Each of two belt drives in a desktop robot turns round an idler on a fixed pin, 2,400 pins a year. Heights count from the machined face that the idler runs over. The pin is held only in an aluminium block with an 8 mm H7 hole, from -22 to -6 mm, and passes an 8.2 mm slot in the wall between -6 and 0. The idler runs on two 685 bearings (5 mm bore, inner ring 6.9 mm outside, outer ring 7.3 mm inside), which with a sleeve between them fill 1.5 to 19.5 mm. A standard 0.7 mm E-clip must keep them on. The belt pulls sideways at a height of 10.5 mm with 160 N, and with up to 300 N when the frame is warm.

The pin is a cantilever, so the thin journal decides. At its root, 9 mm below the belt's pull, 300 N gives 2,700 N mm, and a 5 mm section turns that into about 220 MPa. Aluminium would have little in hand; C45 steel carries it. I turn the pin and leave it bare.

The foot is 8.04 mm across, a press fit in the block, with a lead-in at its end. It is pressed flush with the block's back and runs on through the wall at the same diameter, so the thick part reaches up to 0.5 mm.

A 6.8 mm collar then lifts the bearings to 1.5 mm. It touches the inner ring and stays clear of the outer one. The journal is 4.99 mm, so that the inner rings slide on; only the turning outer rings need a tight fit.

The clip's groove, 4 mm across, starts at 20 mm, above the last bearing, where the belt's pull no longer bends the pin. The clip is 9 mm across: straight on the bearing, with its groove at 19.5 mm, it would reach 0.85 mm over the turning outer ring, with at most 0.05 mm between them, and rub. So a ring 0.5 mm thick, 5.1 mm inside and 6.8 mm outside, goes between the last inner ring and the clip; I ask the idler's designer to add it to the bearings and their sleeve. Above the groove, 1.25 mm of pin is left to hold the clip.

The part in CadQuery (millimetres):

```python
"""Idler pin. Pressed in until it is flush with the tension block's back."""

import cadquery as cq

FACE_WALL = 6
PULLEY_LOW = 1.5
PULLEY_HIGH = 19.5
IDLER_FOOT = 8
TENSION_T = 16
IDLER_JOURNAL, IDLER_COLLAR = 5, 6.8  # for two 685 bearings
IDLER_PRESS = 0.04
JOURNAL_PLAY = 0.01
CLIP_GROOVE, CLIP_T, IDLER_TOP = 4, 0.7, 22  # for an E-clip DIN 6799 4
CLIP_RING = 0.5  # thickness of the ring that keeps the clip off the turning outer ring


def idler_pin_profile():
    foot, journal, low = (IDLER_FOOT + IDLER_PRESS) / 2, (IDLER_JOURNAL - JOURNAL_PLAY) / 2, -FACE_WALL - TENSION_T
    clip = PULLEY_HIGH + CLIP_RING
    groove = [(journal, clip), (CLIP_GROOVE / 2, clip), (CLIP_GROOVE / 2, clip + CLIP_T + 0.05), (journal, clip + CLIP_T + 0.05)]
    return [(0, low), (foot - 0.4, low), (foot, low + 1), (foot, 0.5), (IDLER_COLLAR / 2, 0.5), (IDLER_COLLAR / 2, PULLEY_LOW), (journal, PULLEY_LOW), *groove, (journal, IDLER_TOP - 0.4), (journal - 0.4, IDLER_TOP), (0, IDLER_TOP)]


pin = cq.Workplane("XZ").polyline(idler_pin_profile()).close().revolve(360, (0, 0), (0, 1))

result = pin
```
